Between a robot's forearm and the reducer that turns its wrist there is a gap of 95 mm. This part bridges it and centres the two.

Datum: the forearm's front face; angles counter-clockwise from the right, seen from the wrist.
- Forearm: 190 mm bore, 7 mm deep; twenty tapped M8 holes on a 218 mm circle, first at 9°.
- Reducer: 189.9 mm spigot, 32 mm long, entering from the front; 236 mm flange with the same twenty holes. M8 × 130 screws join all three.
- Drive shafts up to 70 mm pass through the middle.
- At 180°: a flat seat 116 mm from the axis for a sensor bar, two M6 threads at 70 and 86 mm.
- At −36°, 45 mm along: an M10 thread. At −90°, 30 mm along: an M16 × 1.5 opening into the bore.
- 2.2 kN m bending, 2.4 kN m twist. Weight counts. 300 a year.

Everything here is round, so it is turned from 6061-T6 tube. The outside is 236 mm, flush with the reducer's flange. With the 190 mm bore the section modulus is about 750 cm³, less the screw holes, and 2.2 kN m gives only 3 to 4 MPa. Aluminium is ample, and saves weight at the arm's end.

A 189.9 mm spigot, 6 mm long, centres it in the forearm and stops 1 mm above the bore's floor. In front, a 190 mm bore 34 mm deep takes the reducer's spigot with 2 mm to spare. Behind it the bore is 176 mm, so the wall there is 30 mm and gives the M16 plug its thread.

The side openings all lie midway between screw holes, which are 18° apart. The sensor's seat is milled only 2 mm into the outside, and the twenty 9 mm holes are drilled in a jig.

The model, in build123d:

```python
"""Wrist housing. z = 0 is the forearm's front face, and z points to the reducer; x points to the brief's -36 degrees, where the M10 thread is."""

import math
from dataclasses import dataclass, replace
from functools import cache
from build123d import *

FOREARM_LENGTH = 1100
FOREARM_DROP = -55
WRIST_CENTRE = Pos(FOREARM_LENGTH, 0, FOREARM_DROP)
STOCK = 3  # machining stock on castings
PILOT_PLAY = 0.1  # off the diameter of a spigot
LEAD = 0.5  # lead-in chamfer
PITCH = {3: 0.5, 4: 0.7, 5: 0.8, 6: 1, 8: 1.25, 10: 1.5, 12: 1.75, 14: 2, 16: 2, 20: 2.5, 24: 3}
CLEARANCE = {3: 3.4, 4: 4.5, 5: 5.5, 6: 6.6, 8: 9, 10: 11, 12: 13.5, 16: 17.5, 20: 22, 24: 25}
HEAD = {3: 5.5, 4: 7, 5: 8.5, 6: 10, 8: 13, 10: 16, 12: 18, 16: 24}
COUNTERBORE = {5: 10, 6: 11, 8: 15, 10: 18, 12: 20, 16: 26}
HEX_KEY = {3: 2.5, 4: 3, 5: 4, 6: 5, 8: 6, 10: 8, 12: 10, 16: 14}
SPANNER = {4: 7, 5: 8, 6: 10, 12: 18, 20: 30, 24: 36}
NUT_HEIGHT = {4: 3.2, 5: 4.7, 6: 5.2, 12: 10.8, 20: 18, 24: 21.5}
WASHER = {6: (6.4, 12), 10: (10.5, 20), 16: (17, 40)}
DRILL_POINT = 0.3  # of the diameter, at 118 degrees
WAYS = {"+X": (1, 0, 0), "-X": (-1, 0, 0), "+Y": (0, 1, 0), "-Y": (0, -1, 0), "+Z": (0, 0, 1), "-Z": (0, 0, -1)}
CUT, KEEP = Mode.SUBTRACT, Mode.INTERSECT


def facing(way, x=0, y=0, z=0, turn=0):
    """The plane through a point that looks one way; its own x lies along X, or along Y if it looks along X."""
    plane = Plane((x, y, z), x_dir=WAYS["+Y" if "X" in way else "+X"], z_dir=WAYS[way])
    return Plane(plane.location * Rot(0, 0, turn))


def polar(radius, angle):
    return radius * math.cos(math.radians(angle)), radius * math.sin(math.radians(angle))


def ring(d, count, start=0):
    return tuple(polar(d / 2, start + 360 * k / count) for k in range(count))


def grid(xs, ys):
    return tuple((x, y) for x in xs for y in ys)


def row(count, pitch):
    return tuple((k - (count - 1) / 2) * pitch for k in range(count))


def rectangle(x0, x1, y0, y1, radius=0):
    return [(x0, y0, radius), (x1, y0, radius), (x1, y1, radius), (x0, y1, radius)]


def outline(corners):
    """A sketch through corners (x, y) or (x, y, radius)."""
    with BuildSketch() as sketch:
        Polygon(*[corner[:2] for corner in corners], align=None)
        for x, y, *radius in corners:
            if any(radius):
                fillet(sketch.vertices().sort_by_distance((x, y, 0))[0], radius[0])
    return sketch.sketch


def slab(shape, z0, z1, at=Plane.XY, mode=Mode.ADD, taper=0):
    """Extrudes corners or a sketch from z0 to z1 above a plane."""
    sketch = outline(shape) if isinstance(shape, list) else shape
    extrude(at.offset(z0) * sketch, z1 - z0, taper=taper, mode=mode)


def turned(profile, at=Plane.XY, mode=Mode.ADD):
    """Revolves corners (radius, z) about a plane's normal."""
    sketch = Plane(at.origin, x_dir=at.x_dir, z_dir=-at.y_dir) * outline(profile)
    revolve(sketch, Axis(at.origin, at.z_dir), mode=mode)


def disc(d, z0, z1, at=Plane.XY, mode=Mode.ADD, bore=0):
    turned(rectangle(bore / 2, d / 2, z0, z1), at, mode)


def steps(start, *lengths, way=1):
    """Corners of a turned outside (way 1) or bore (way -1) from z = start through (diameter, to z); edges are chamfered."""
    corners, z = [], start
    for k, (d, to) in enumerate(lengths):
        before = (d - lengths[k - 1][0]) * way / 2 if k else math.inf
        after = (d - lengths[k + 1][0]) * way / 2 if k + 1 < len(lengths) else math.inf
        corners += [(d / 2 - way * LEAD, z), (d / 2, z + LEAD)] if d and before > LEAD else [(d / 2, z)]
        corners += [(d / 2, to - LEAD), (d / 2 - way * LEAD, to)] if d and after > LEAD else [(d / 2, to)]
        z = to
    return corners


@dataclass(frozen=True)
class Round:
    """A turned shape from z = start: steps (diameter, to z) of its outside and of its bore."""

    start: float
    outside: tuple
    bore: tuple = ()

    @property
    def end(self):
        return self.outside[-1][1]

    def profile(self):
        return steps(self.start, *self.outside) + steps(self.start, *(self.bore or [(0, self.end)]), way=-1)[::-1]


class Placed:
    def moved(self, place):
        """The same feature, seen from the piece that its unit is mounted on."""
        return replace(self, at=Plane((place.location if isinstance(place, Plane) else place) * self.at.location))


@dataclass(frozen=True)
class Holes(Placed):
    """Holes into a face, full size to depth: drilled, tapped or reamed; head is a counterbore (d, depth), fine the pitch of a fine thread."""

    at: Plane
    spots: tuple
    d: float
    depth: float
    kind: str = "drill"
    head: tuple = ()
    fine: float = 0

    @property
    def pitch(self):
        return self.fine or PITCH[self.d]

    @property
    def drill(self):
        """Diameter and depth of the drill that comes first."""
        if self.kind == "tap":
            return round(self.d - self.pitch + 0.001, 1), self.depth + 3 * self.pitch
        if self.kind == "ream":
            return self.d - (0.5 if self.d > 13 else 0.2), self.depth + 2
        return self.d, self.depth

    def profile(self):
        core, deep = self.drill
        corners = [(0, STOCK + 1), (self.head[0] / 2, STOCK + 1), (self.head[0] / 2, -self.head[1]), (self.d / 2, -self.head[1])] if self.head else [(0, 1), (self.d / 2, 1)]
        if self.kind != "drill":
            corners += [(self.d / 2, -self.depth), (core / 2, -self.depth)]
        return corners + [(core / 2, -deep), (0, -deep - DRILL_POINT * core)]

    def threads(self):
        ends = [[tuple(self.at.from_local_coords((x, y, z))) for z in (0, -self.depth)] for x, y in self.spots]
        return [{"male": False, "d": self.d, "pitch": self.pitch, "from": a, "to": b} for a, b in ends]


@dataclass(frozen=True)
class Bolts(Placed):
    """Screws across a joint face that looks toward their heads, which bear grip above it, on a washer so thick, and are sunk so deep."""

    at: Plane
    spots: tuple
    d: int
    length: float
    grip: float
    sunk: float = 0
    washer: float = 0

    def clear(self):
        thick = self.grip - self.washer + self.sunk
        return Holes(self.at.offset(thick), self.spots, CLEARANCE[self.d], thick + 1, head=(COUNTERBORE[self.d] + 4 * bool(self.washer), self.sunk) if self.sunk else ())

    def tapped(self, through=0):
        return Holes(self.at, self.spots, self.d, (through or self.length - self.grip) + 2 * PITCH[self.d], "tap")

    def through(self, sheet):
        """Clearance holes in the sheet under the joint face, for nuts behind it."""
        return Holes(self.at, self.spots, CLEARANCE[self.d], sheet + 1)

    def nuts(self, frame, sheet):
        return [frame * self.at.location * Pos(x, y, -sheet - NUT_HEIGHT[self.d]) * make_nut(self.d) for x, y in self.spots]

    def washers(self, *frames):
        return [frame * self.at.location * Pos(x, y, self.grip - self.washer) * make_ring(*WASHER[self.d], self.washer) for frame in frames for x, y in self.spots]

    def screws(self, *frames):
        return [frame * self.at.location * Pos(x, y, self.grip) * make_screw(self.d, self.length) for frame in frames for x, y in self.spots]


CENTRE = ((0, 0),)


def machine(*features):
    """Cuts seats and patterns of holes."""
    for feature in features:
        with BuildPart(mode=Mode.PRIVATE) as tool:
            turned(feature.profile())
        with Locations(*[feature.at.location * Pos(x, y) for x, y in feature.spots]):
            add(tool.part, mode=CUT)


def hexagon(across):
    return list(ring(across / math.cos(math.pi / 6), 6))


@cache
def make_screw(d, length):
    with BuildPart() as part:
        turned([(0, -length), (d / 2 - 0.6, -length), (d / 2, 0.6 - length), (d / 2, 0), (HEAD[d] / 2, 0), (HEAD[d] / 2, 0.9 * d), (HEAD[d] / 2 - 0.09 * d, d), (0, d)])
        slab(hexagon(HEX_KEY[d]), 0.45 * d, d, mode=CUT)
    return part.part


def hex_head(across, height, bore=0):
    corner = across * 0.58
    slab(hexagon(across), 0, height)
    turned([(bore / 2, 0), (across / 2 - 0.1, 0), (corner, corner / 10), (corner, height - corner / 10), (across / 2 - 0.1, height), (bore / 2, height)], mode=KEEP)


@cache
def make_nut(d):
    with BuildPart() as part:
        hex_head(SPANNER[d], NUT_HEIGHT[d], d)
    return part.part


@cache
def make_ring(bore, d, width):
    """A washer, a bush or a length of tube."""
    with BuildPart() as part:
        disc(d, 0, width, bore=bore)
    return part.part


@dataclass(frozen=True)
class Reducer:
    carrier_d: int
    bore: int
    case: Round
    case_bolts: Bolts
    carrier_bolts: Bolts
    oil_ways: tuple = ()  # where they run through the carrier

    @property
    def through_bolted(self):
        """Its carrier's screws go in from behind, into the link."""
        return self.carrier_bolts.at.z_dir.Z > 0

    def race(self, play):
        """Steps of the carrier's outside, or with play of the case's bore: two main bearings, and the pin ring between them."""
        start, end, d = self.case.start, min(self.case.end, self.case.start + 0.4 * self.carrier_d), self.carrier_d
        third = (end - start) / 3
        return ((d - PILOT_PLAY + play, start + third + play), (d - 16 + play, end - third - play), (d - PILOT_PLAY + play, end - 8 + play))


def under(z=0):
    return facing("-Z", z=z)


A4_GEAR = Reducer(160, 56, Round(6, ((200, 31), (236, 46), (190 - PILOT_PLAY, 78))), Bolts(under(46), ring(218, 20, 9), 8, 130, 15), Bolts(Plane.XY, ring(104, 12, 15), 10, 70, 48, 14))
FITTING_HOLE = Holes(Plane.XY, CENTRE, 10, 15, "tap")
FLUSH_PLUG = (16, 8)


def plug_hole(at, depth, head=()):
    """For a sunk taper plug M16 x 1.5, which seals in its thread."""
    return Holes(at, CENTRE, FLUSH_PLUG[0], depth, "tap", head, 1.5)


FEELER = 36
FEELER_GAP = 1
HOLDER_FOOT = 32


@dataclass(frozen=True)
class Holder:
    """A bar that stands on one link, and carries a gauge out over the next."""

    height: float
    reach: float

    @property
    def gauge(self):
        return facing("+Z", self.reach, 0, self.height)

    @property
    def bolts(self):
        return Bolts(Plane.XY, grid(row(2, 16), [0]), 6, self.height + 10, self.height)

    def holes(self):
        return self.bolts.clear(), replace(FITTING_HOLE, at=self.gauge, depth=self.height)


A4_HOLDER = Holder(20, 68)
FOREARM_FRONT = 640
TUBE_D = 236
FRONT_AT = facing("+X", FOREARM_FRONT, 0, FOREARM_DROP)
NECK_END, FORK_FLANGE_LENGTH = facing("-X", -283), 36
A4_AT = NECK_END.offset(FORK_FLANGE_LENGTH)
A4_CASE_AT = Plane(WRIST_CENTRE * A4_AT.location)
HOUSING_LENGTH = A4_CASE_AT.origin.X - A4_GEAR.case_bolts.at.origin.Z - FOREARM_FRONT
WRIST_HOUSING = Round(-6, ((190 - PILOT_PLAY, 0), (TUBE_D, HOUSING_LENGTH)), ((176, HOUSING_LENGTH - 34), (190, HOUSING_LENGTH)))
HOUSING_HOLES = Holes(Plane.XY.offset(HOUSING_LENGTH), A4_GEAR.case_bolts.spots, CLEARANCE[8], HOUSING_LENGTH + 1)
CAP_BOLT = Bolts(facing("+X", TUBE_D / 2, 0, 45), CENTRE, 10, 20, 5)
HOUSING_TURN = -36
HOUSING_AT = Plane(FRONT_AT.location * Rot(0, 0, HOUSING_TURN))
FORK_FLANGE = Round(-5, ((150 - PILOT_PLAY, 0), (230, 12), (198, FORK_FLANGE_LENGTH + 4)), ((130, 8), (A4_GEAR.bore, FORK_FLANGE_LENGTH), (A4_GEAR.carrier_d, FORK_FLANGE_LENGTH + 4)))
A4_NOTCH = facing("-X", -FORK_FLANGE.outside[2][0] / 2, 0, 31)
A4_FLAT = FEELER + FEELER_GAP - A4_NOTCH.origin.X - A4_HOLDER.height
A4_HOLDER_AT = facing("-Y", FOREARM_LENGTH + NECK_END.origin.X - A4_NOTCH.origin.Z - A4_HOLDER.reach, -A4_FLAT, FOREARM_DROP)
HOUSING_FLAT = Plane(HOUSING_AT.location.inverse() * A4_HOLDER_AT.location)
HOUSING_PLUG = plug_hole(facing("+X", TUBE_D / 2, 0, 30), 34).moved(Rot(0, 0, -54))
HOUSING_FITTINGS = [CAP_BOLT.tapped(), HOUSING_PLUG, A4_HOLDER.bolts.moved(HOUSING_FLAT).tapped()]

with BuildPart() as part:
    turned(WRIST_HOUSING.profile())
    slab(rectangle(-HOLDER_FOOT / 2 - 1, HOLDER_FOOT, -40, 40), 0, 5, HOUSING_FLAT, CUT)
    machine(HOUSING_HOLES, *HOUSING_FITTINGS)

result = part.part
```
